- Outer tube of a toy scorpion's two-stage sting: it slides 12 mm out of the head, and a second barrel slides out of it.
- Head: window 8.2 mm wide and 10.5 mm high. Two 45° bevels above and two sprung pads below press on the tube's corners, all 5.9 mm from the axis. 14.3 mm of the tube's length passes over them.
- Inner barrel: 4.8 x 6.1 mm at the tip, about 0.4 mm more at the root; 21 mm long. Its root flange is 4.2 mm wide, 7.6 mm high and 1.2 mm thick, with a springy lower side.
- Both slides should feel even, stay where they are put, and not pull out by hand.
- The tube goes into the head from behind, before the head is closed.
- One in each toy, 200,000 a year.

A moulded tube needs draft, yet a sliding fit wants parallel sides. The answer here is to slide on the corners only. The tube is 7.6 x 9.8 mm at the front and widens by half a degree a side toward the root. Over the 14.3 mm that passes the pads, each side moves out 0.125 mm and the corner radius grows 3.4 times as much, from 0.7 to 1.13 mm, so the corners' crests stay parallel and the friction stays even.

A flange 9.3 mm wide at the root catches behind the 8.2 mm window, 0.55 mm on each side.

Inside, the inner barrel's flange glides on two narrow lands without draft, 7.5 mm apart, so it is pressed lightly all the way. A 0.12 mm bead near the root keeps it from falling out backward, and a lip at the front stops it after 13.8 mm. The front end is raked, so the lip is 4 mm long at the bottom and about 2 mm at the top.

It is ABS, with walls of about 1.1 mm. The bead is ramped both ways so that it strips off the core.

The part in build123d (millimetres):

```python
"""Outer barrel."""

import math
from build123d import *

DRAFT = 1.0
CHIN_FLOOR = 6.5
BARREL_STOP = 5.4
BARREL_TRAVEL = 12.0
FLANGE_T = 1.2
OUTER_W, OUTER_H, OUTER_L, OUTER_R, OUTER_RAKE, BARREL_WALL = 7.6, 9.8, 20.0, 0.7, 2.2, 1.1
INNER_W = 4.8
INNER_H = 6.1
INNER_SET = 1.0
FLANGE_HALF = 4.65
BARREL_LIP = 4.0
GLIDE_W = 0.7
GLIDE_UP = 3.75
BEAD_H = 0.12
CUT = Mode.SUBTRACT


def slope(degrees):
    return math.tan(math.radians(degrees))


def rect(x0, x1, y0, y1, r=0):
    return [(x0, y0, r), (x1, y0, r), (x1, y1, r), (x0, y1, r)]


def outline(corners, z=0.0, inset=0.0, plane=Plane.XY):
    """The face within an outline with rounded corners, set in by inset, at height z over the plane."""
    points = [Vector(c[0], c[1], z) for c in corners]
    count = len(points)
    hand = math.copysign(1, sum(points[k - 1].cross(points[k]).Z for k in range(count)))
    ways = [(points[(k + 1) % count] - points[k]).normalized() for k in range(count)]
    inward = [Vector(-w.Y, w.X) * hand for w in ways]
    turns = [math.atan2(ways[k - 1].cross(ways[k]).Z, ways[k - 1].dot(ways[k])) * hand for k in range(count)]
    points = [p + (inward[k - 1] + inward[k]) * (inset / (1 + math.cos(turns[k]))) for k, p in enumerate(points)]
    radii = [max(c[2] - math.copysign(1, t) * inset, 0.15) if len(c) > 2 and c[2] else 0 for c, t in zip(corners, turns)]
    reach = [r * math.tan(abs(t) / 2) for r, t in zip(radii, turns)]
    for k in range(count):
        room, wanted = (points[k] - points[k - 1]).length, reach[k - 1] + reach[k]
        if wanted > room + 1e-6:
            reach[k - 1], reach[k] = (0.9 * room * v / wanted for v in (reach[k - 1], reach[k]))
    edges = []
    for k, p in enumerate(points):
        start, end = p - ways[k - 1] * reach[k], p + ways[k] * reach[k]
        if reach[k]:
            edges.append(Edge.make_tangent_arc(start, ways[k - 1], end))
        onward = points[(k + 1) % count] - ways[k] * reach[(k + 1) % count]
        if (onward - end).length > 1e-5:
            edges.append(Edge.make_line(end, onward))
    return plane * Face(Wire(edges))


def tiers(corners, levels, mode=Mode.ADD, plane=Plane.XY):
    """One outline taken through levels (z, inset): drafted walls and chamfers."""
    loft([outline(corners, z, inset, plane) for z, inset in levels], ruled=True, mode=mode)


def pad(corners, z0, z1, draft=DRAFT, mode=Mode.ADD, plane=Plane.XY, inset=0.0):
    """An extrusion that narrows from z0 to z1."""
    if draft:
        tiers(corners, [(z0, inset), (z1, inset + abs(z1 - z0) * slope(draft))], mode, plane)
    else:
        extrude(outline(corners, z0, inset, plane), amount=z1 - z0, dir=plane.z_dir, mode=mode)


def barrel_section(width, height, r):
    return rect(-width / 2, width / 2, -height / 2, height / 2, r)


SLIDE_L = BARREL_TRAVEL + FLANGE_T + CHIN_FLOOR - BARREL_STOP  # how much of the barrel, from its root, passes over the head's sprung pads
SLIDE_LEAN = (OUTER_L - SLIDE_L) * slope(0.5)

lean = OUTER_L * slope(0.5)
bore = barrel_section(OUTER_W - 2 * BARREL_WALL, OUTER_H - 2 * BARREL_WALL, 0.4)
with BuildPart() as barrel:
    # the corners grow rounder toward the root by just so much that the crest of each runs parallel, and slides evenly in the head
    levels = [(0, lean, OUTER_R + (lean - SLIDE_LEAN) * (2 + math.sqrt(2))), (SLIDE_L, SLIDE_LEAN, OUTER_R), (OUTER_L, 0, OUTER_R)]
    loft([outline(barrel_section(OUTER_W + 2 * more, OUTER_H + 2 * more, r), z) for z, more, r in levels], ruled=True)
    pad(rect(-FLANGE_HALF, FLANGE_HALF, -3.6, 3.6), 0, FLANGE_T)
    pad([(-OUTER_H, OUTER_L + OUTER_RAKE / 2), (OUTER_H, OUTER_L - 1.5 * OUTER_RAKE), (OUTER_H, OUTER_L + OUTER_RAKE)], -OUTER_W, OUTER_W, 0, CUT, Plane.YZ)
    tiers(bore, [(0, -lean), (OUTER_L - BARREL_LIP, -0.03)], CUT)
    pad(barrel_section(INNER_W + 0.5, INNER_H + 0.55, 0.4), OUTER_L - BARREL_LIP, OUTER_L, 0, CUT)
    # the inner barrel's flange glides on two lands without draft, and clicks in past a bead on the lower one, which is ramped both ways to strip from the core
    wall, end = OUTER_H / 2 - BARREL_WALL + lean + 0.1, OUTER_L - BARREL_LIP
    for way, bead in ((1, []), (-1, [(GLIDE_UP - BEAD_H, 0.65), (GLIDE_UP - BEAD_H, INNER_SET - 0.2)])):
        land = [(wall, 0), (wall - 0.1, 0), *bead, (GLIDE_UP, INNER_SET - 0.08), (GLIDE_UP, end), (wall, end)]
        pad([(way * y, z) for y, z in land], -GLIDE_W / 2, GLIDE_W / 2, 0, plane=Plane.YZ)

result = barrel.part
```
